Please design the lid that covers a servo's gears and mounts it in a panel. x is from mid-length toward the output, z up from the standing plane. The case rim is at z 23.5, 40.7 x 20, with lips 38.4 x 17.7 inside it to z 24.3. Four 2 mm thread-forming screws rise at 35.8 x 15 to z 29.5. The panel's face is at z 26, its hole 41.2 x 20.5, with 4.5 mm bushes on 49 x 10 that slide in from the ends through 2.4 mm. At x 10.1 sits a 10 x 2.5 bearing from z 33.8, carrying 80 N, with a 5.9 splined shaft rising above it to z 41.0, where it carries a horn. Pins of 1.5 at x -1.15 and -10.6 end at z 34.0 and 35.0; their gears' thrust faces are at 31.7 (in a well 4.0 across, the gear's top being at 33.3) and 33.3 and need 0.2 float. The gears' wheels are 17.2 across at x 10.1 (z 25.1 to 29.4), 15.3 at x -1.15 (z 29.9 to 33.3) and 15.9 at x -10.6 (z 23.3 to 24.8). A 3 mm wide lug on the output, radius 7.1, z 29.4 to 33.1, must stop 95 degrees either side of +x at 0.42 N m. A label 10.2 x 15.6 and 0.1 thick is glued on top at x -7.5. Ceiling z 44. 100,000 yearly.

The lid has to hold a bearing and two pins in line with the case below, and take the mounting loads too. I mould it in PA6-GF30 with walls about 1 mm thick. The mould is a straight pull whose parting steps up to the underside of the ears, so the ears need no slide.

The ears are 2.5 mm thick and 55 mm over their ends, with slotted holes and a low rib. The bearing sits in a boss hung from the roof, where eight ribs crush by 0.04 mm and take up the moulding scatter. Each pin enters a 3.2 mm boss that ends 0.2 mm above its gear, which sets the float.

Two ribs stop the lug. At 0.42 N m and about 6.0 mm radius it pushes with 70 N, so each 1.5 mm rib runs into the side wall and has a gusset behind it. The screws cut into 1.75 mm pilots over about 5.5 mm.

CAD program (CadQuery, mm):

```python
"""Top cover."""

import math
import cadquery as cq

CASE_L, CASE_W, CORNER_R, EDGE_R = 40.7, 20.0, 0.7, 0.25
Z_TOP_SEAM = 23.5
DRAFT = 0.6
COVER_DRAFT = 1.5
SCREW_X, SCREW_Y = 35.8, 15.0
WALL, LEAD_IN, INNER_R, ROOM_R = 1.05, 0.3, 0.3, 0.6
Z_NOSE, Z_SHOULDER, Z_PAD, KINK_X = 32.8, 35.5, 36.2, -1.5
PAD_W, PAD_END_X, PAD_DRAFT = 17.9, 19.3, 2
NOSE_TOP_R, NOSE_FOOT_R, NOSE_CROWN_R = 25.0, 29.2, 12
GROOVE_X, GROOVE_W, GROOVE_DEEP, GROOVE_END_R = -1.0, 1.1, 0.4, 0.6
ARC_Y, ARC_R, ARC_RISE, ARC_BLEND = 4.2, 3.6, 1.3, 1.4
BOSS_FOOT_D, BOSS_TOP_D, Z_BOSS, RING_D, Z_RING, SHAFT_HOLE_D = 12.6, 11.0, 37.0, 10.0, 37.3, 6.4
LABEL_X, LABEL_L, LABEL_W, LABEL_R, LABEL_T, LABEL_GAP = -7.5, 10.2, 15.6, 0.5, 0.1, 0.15
EARS_L, EAR_W, Z_EAR, EAR_T, EAR_R = 55.0, 17.4, 26.0, 2.5, 0.6
MOUNT_X, MOUNT_Y, MOUNT_D, MOUNT_SLOT = 49.0, 10.0, 4.5, 2.4
EAR_RIB_X, EAR_RIB_W, EAR_RIB_H, EAR_BLEND = 24.2, 1.6, 0.8, 0.4
OUT_X = 10.1
TRAVEL = 95  # degrees each way, from neutral to a hard stop
MESH_2_CENTRES = 9.45  # centre distance of the second pair of gears
MESH_4_CENTRES = 11.25  # the last pair, likewise
CENTRE_X = OUT_X - MESH_4_CENTRES
OUTER_X = CENTRE_X - MESH_2_CENTRES
GEAR_GAP, END_PLAY = 0.5, 0.2
Z_GEAR_1 = 21.7
WHEEL_1_H = 1.1
WHEEL_2_H = 1.5
PINION_3_H = 4.6
WHEEL_3_H = 3.4
WELL_3_DEEP = 1.6
LUG_W = 3.0
Z_STOP, STOP_R, STOP_T, GUSSET_R, GUSSET_L, GUSSET_T = 31.2, 5.2, 1.5, 6.3, 1.6, 1.4
PIN_D, CENTRE_PIN_L, OUTER_PIN_L, Z_OUTER_PIN, PIN_BOSS_D = 1.5, 13.8, 9.8, 25.2, 3.2
SEAT = 0.02
SLIP = 0.05
PIN_PLAY = 0.3
CRUSH, CRUSH_R, CRUSH_RIBS = 0.04, 0.25, 8
PIN_SEAT_D, PIN_CRUSH = PIN_D + SLIP, 0.012  # the gear pins' bosses are thin, so their ribs grip lightly
COVER_PIN_RIBS = 4
UPPER_BEARING = (6, 10, 2.5)
RACE_T, RACE_RELIEF = 0.45, 0.2
Z_DECK_UNDER = 20.2
Z_ROOF = 35.0
ROOF_R = 6.6
CORNER_BLOCK = 1.95
PILOT_D = 1.75
ROOM_L, ROOM_W = CASE_L - 2 * WALL, CASE_W - 2 * WALL
Z_GEAR_2 = Z_GEAR_1 + WHEEL_1_H + GEAR_GAP
Z_GEAR_3 = Z_GEAR_2 + WHEEL_2_H + GEAR_GAP
Z_WHEEL_3 = Z_GEAR_3 + PINION_3_H
Z_GEARS_TOP = Z_WHEEL_3 + WHEEL_3_H
Z_UPPER_BEARING = Z_GEARS_TOP + GEAR_GAP
SCREWS = [(x * SCREW_X / 2, y * SCREW_Y / 2) for x in (-1, 1) for y in (-1, 1)]


def level(z):
    return cq.Workplane("XY", origin=(0, 0, z))


def drafted(outline, z0, z1, angle=DRAFT, eased=0):
    """A prism that has the outline at z0 and narrows by the draft angle on its way up to z1, where its edge may be rounded."""
    prism = level(z0).placeSketch(outline).extrude(z1 - z0, taper=angle)
    if eased:
        prism = prism.faces(">Z").edges().fillet(eased)
    return prism


def turned(points):
    """The solid that a profile of (radius, z) points sweeps about the Z axis."""
    return cq.Workplane("XZ").polyline(points).close().revolve(360, (0, 0, 0), (0, 1, 0))


def peg(d, z0, z1, angle=DRAFT, chamfered=0):
    """A round boss or core pin of diameter d at z0 that narrows toward z1. A chamfer flares its root."""
    way = 1 if z1 > z0 else -1
    root = [(d / 2 + chamfered, z0), (d / 2, z0 + way * chamfered)] if chamfered else [(d / 2, z0)]
    return turned([(0, z0), *root, (d / 2 - abs(z1 - z0) * math.tan(math.radians(angle)), z1), (0, z1)])


def rounded(length, width, radius, x=0, y=0):
    return cq.Sketch().push([(x, y)]).rect(length, width).reset().vertices().fillet(radius).reset()


def room(length, width, block=CORNER_BLOCK, corner=ROOM_R):
    """The inside of a case piece, less a block round each of the four screws."""
    return (
        cq.Sketch()
        .rect(length, SCREW_Y - 2 * block)
        .rect(SCREW_X - 2 * block, width)
        .clean()
        .vertices("not (<X or >X or <Y or >Y)")
        .fillet(block)
        .reset()
        .vertices("<X or >X or <Y or >Y")
        .fillet(corner)
        .reset()
    )


def crush_ribs(radius, count, z0, z1):
    """A ring of round ribs from z0 to z1, where a cone leads in what they grip."""
    way = 1 if z1 > z0 else -1
    rib = turned([(0, z0), (CRUSH_R, z0), (CRUSH_R, z1 - way * LEAD_IN), (CRUSH_R / 2, z1), (0, z1)]).val()
    return cq.Workplane("XY").polarArray(radius, 0, 360, count).eachpoint(lambda loc: rib.moved(loc))


def pin_seat(z_mouth, z_floor, ribs):
    """The room for the end of a gear pin: a bore that clears it, with a lead-in and crush ribs that centre and grip it."""
    way = 1 if z_floor > z_mouth else -1
    return peg(PIN_SEAT_D, z_mouth, z_floor, 0, LEAD_IN).cut(
        crush_ribs(PIN_D / 2 - PIN_CRUSH + CRUSH_R, ribs, z_floor, z_mouth + way * LEAD_IN)
    )


def above_shoulder(under):
    """All that lies above the cover's falling shoulder, lowered by under."""
    return (
        cq.Workplane("XZ")
        .polyline([(-CASE_L / 2, Z_NOSE - under), (KINK_X, Z_SHOULDER - under), (KINK_X, Z_RING), (-CASE_L / 2, Z_RING)])
        .close()
        .extrude(CASE_W, both=True)
    )


def beyond_nose(inset):
    """All that lies outside the crowned nose, which is struck about the output axis."""
    foot, top = (NOSE_FOOT_R - inset / 2, Z_NOSE - inset), (NOSE_TOP_R - inset / 2, Z_PAD - inset)
    return (
        cq.Workplane("XZ")
        .moveTo(*foot)
        .radiusArc(top, -NOSE_CROWN_R)
        .lineTo(top[0], Z_RING)
        .lineTo(CASE_L, Z_RING)
        .lineTo(CASE_L, Z_EAR)
        .lineTo(foot[0], Z_EAR)
        .close()
        .revolve(360, (0, 0, 0), (0, 1, 0))
        .translate((OUT_X, 0, 0))
    )


def groove_bank(side):
    """The top, from the label's side up to one bank of the groove."""
    edge_x = GROOVE_X + side * GROOVE_W / 2
    return (
        cq.Sketch()
        .push([((edge_x - CASE_L / 2) / 2, 0)])
        .rect(edge_x + CASE_L / 2, CASE_W)
        .reset()
        .push([(GROOVE_X + ARC_RISE - ARC_R, y) for y in (-ARC_Y, ARC_Y)])
        .circle(ARC_R + side * GROOVE_W / 2)
        .reset()
        .clean()
        .vertices(cq.selectors.BoxSelector((edge_x - 0.01, -PAD_W / 2, -1), (edge_x + 0.01, PAD_W / 2, 1)))
        .fillet(ARC_BLEND - side * GROOVE_W / 2)
        .reset()
    )


_, outside, width = UPPER_BEARING
z_seat = Z_UPPER_BEARING + width

# Shell
outline = rounded(CASE_L, CASE_W, CORNER_R)
cover = (
    drafted(outline, Z_EAR, Z_SHOULDER, COVER_DRAFT)
    .union(level(Z_TOP_SEAM).placeSketch(outline).extrude(Z_EAR - Z_TOP_SEAM))
    .cut(above_shoulder(0))
)
cover = (
    cover.edges()
    .filter(lambda e: e.BoundingBox().zmin > Z_NOSE - 0.1 and abs(e.Center().x - KINK_X) > 0.01)
    .fillet(EDGE_R)
)

# Pads with the nose, the groove between them, the label's recess and the stepped boss
spread = 2 * (Z_PAD - Z_NOSE) * math.tan(math.radians(PAD_DRAFT))
groove = (
    level(Z_PAD - GROOVE_DEEP)
    .placeSketch(groove_bank(1))
    .extrude(GROOVE_DEEP)
    .cut(level(Z_PAD - GROOVE_DEEP).placeSketch(groove_bank(-1)).extrude(GROOVE_DEEP))
)
pads = (
    drafted(rounded(CASE_L + spread, PAD_W + spread, CORNER_R, PAD_END_X - CASE_L / 2), Z_NOSE, Z_PAD, PAD_DRAFT)
    .cut(beyond_nose(0))
    .cut(groove)
)
pads = (
    pads.edges()
    .filter(lambda e: abs(e.Length() - GROOVE_DEEP) < 0.01 and abs(e.Center().y) > PAD_W / 2 - 0.01)
    .fillet(GROOVE_END_R)
)
pads = pads.faces(">Z").edges().fillet(EDGE_R)
label = (
    level(Z_PAD - LABEL_T)
    .placeSketch(rounded(LABEL_L + 2 * LABEL_GAP, LABEL_W + 2 * LABEL_GAP, LABEL_R, LABEL_X))
    .extrude(LABEL_T)
)
boss = (
    turned(
        [
            (0, Z_PAD),
            (BOSS_FOOT_D / 2, Z_PAD),
            (BOSS_TOP_D / 2, Z_BOSS),
            (RING_D / 2, Z_BOSS),
            (RING_D / 2, Z_RING),
            (0, Z_RING),
        ]
    )
    .faces(">Z")
    .edges()
    .fillet(EDGE_R / 2)
    .translate((OUT_X, 0, 0))
)
cover = cover.union(pads).cut(label).union(boss)

# Ears with slotted holes and a rib
ear_outline = (
    rounded(EARS_L, EAR_W, EAR_R)
    .rarray(MOUNT_X, MOUNT_Y, 2, 2)
    .circle(MOUNT_D / 2, mode="s")
    .reset()
    .rarray(EARS_L, MOUNT_Y, 2, 2)
    .rect(EARS_L - MOUNT_X, MOUNT_SLOT, mode="s")
    .reset()
    .clean()
)
ears = drafted(ear_outline, Z_EAR, Z_EAR + EAR_T, eased=EDGE_R)
ears = ears.union(drafted(rounded(2 * EAR_RIB_X, EAR_RIB_W, CORNER_R), Z_EAR + EAR_T, Z_EAR + EAR_T + EAR_RIB_H, 10))
ears = ears.faces(">Z").edges().fillet(EDGE_R)
cover = cover.union(ears)

# A blend where each ear meets the end wall
root_x, z_root = CASE_L / 2 - EAR_T * math.tan(math.radians(COVER_DRAFT)), Z_EAR + EAR_T
for side in (-1, 1):
    foot, top = (side * (root_x + EAR_BLEND), z_root - SEAT), (side * (root_x - SEAT), z_root + EAR_BLEND)
    cover = cover.union(
        cq.Workplane("XZ")
        .moveTo(*foot)
        .radiusArc(top, side * (EAR_BLEND + SLIP))
        .lineTo(top[0], foot[1])
        .close()
        .extrude(EAR_W / 2 - EAR_BLEND, both=True)
    )

# Gear room
cover = cover.cut(
    drafted(room(ROOM_L, ROOM_W, CORNER_BLOCK - 0.15), Z_TOP_SEAM, Z_SHOULDER - WALL, eased=INNER_R).cut(above_shoulder(WALL))
)
cover = cover.cut(
    drafted(rounded(2 * (PAD_END_X - WALL), PAD_W - 2 * WALL, ROOF_R), Z_WHEEL_3, Z_ROOF).cut(beyond_nose(Z_PAD - Z_ROOF))
)

# Ribbed seat of the bearing, and the two stop ribs, each with a gusset behind it
cover = cover.union(peg(outside + 2 * WALL, Z_ROOF, Z_UPPER_BEARING).translate((OUT_X, 0, 0)))
stop_end = ROOM_W / 2 + WALL / 3
for side in (-1, 1):
    stop_y = side * (LUG_W + STOP_T) / 2
    rib = cq.Sketch().push([((STOP_R + stop_end) / 2, stop_y)]).rect(stop_end - STOP_R, STOP_T).reset()
    # The gusset starts at the middle of the rib
    gusset_l = STOP_T / 2 + GUSSET_L
    gusset = cq.Sketch().push([(GUSSET_R, stop_y + side * gusset_l / 2)]).rect(GUSSET_T, gusset_l).reset()
    # Drawn upside down, as the ribs narrow downward from the roof
    stop = drafted(rib, -Z_ROOF, -Z_STOP).union(drafted(gusset, -Z_ROOF, -Z_STOP)).mirror("XY")
    cover = cover.union(stop.rotate((0, 0, 0), (0, 0, 1), side * TRAVEL).translate((OUT_X, 0, 0)))
for bore in (
    peg(outside + 2 * SEAT, Z_UPPER_BEARING, z_seat, 0, LEAD_IN),
    peg(outside - 3 * RACE_T, z_seat, z_seat + RACE_RELIEF / 2, 0),
    peg(SHAFT_HOLE_D, z_seat, Z_RING, 0),
):
    cover = cover.cut(bore.translate((OUT_X, 0, 0)))
cover = cover.union(
    crush_ribs(outside / 2 - CRUSH + CRUSH_R, CRUSH_RIBS, z_seat, Z_UPPER_BEARING + LEAD_IN).translate((OUT_X, 0, 0))
)

# Ribbed seats of the gear pins, which dowel the cover to the case below, and pilot holes of the case screws
for x, z_gear, z_pin in (
    (CENTRE_X, Z_GEARS_TOP - WELL_3_DEEP, Z_DECK_UNDER + CENTRE_PIN_L),
    (OUTER_X, Z_GEARS_TOP, Z_OUTER_PIN + OUTER_PIN_L),
):
    cover = cover.union(peg(PIN_BOSS_D, Z_ROOF, z_gear + END_PLAY).translate((x, 0, 0)))
    cover = cover.cut(pin_seat(z_gear + END_PLAY, z_pin + PIN_PLAY, COVER_PIN_RIBS).translate((x, 0, 0)))
for x, y in SCREWS:
    pilot = peg(PILOT_D, Z_TOP_SEAM, (Z_SHOULDER if x > 0 else Z_NOSE) - WALL, DRAFT, LEAD_IN)
    cover = cover.cut(pilot.translate((x, y, 0)))

result = cover
```
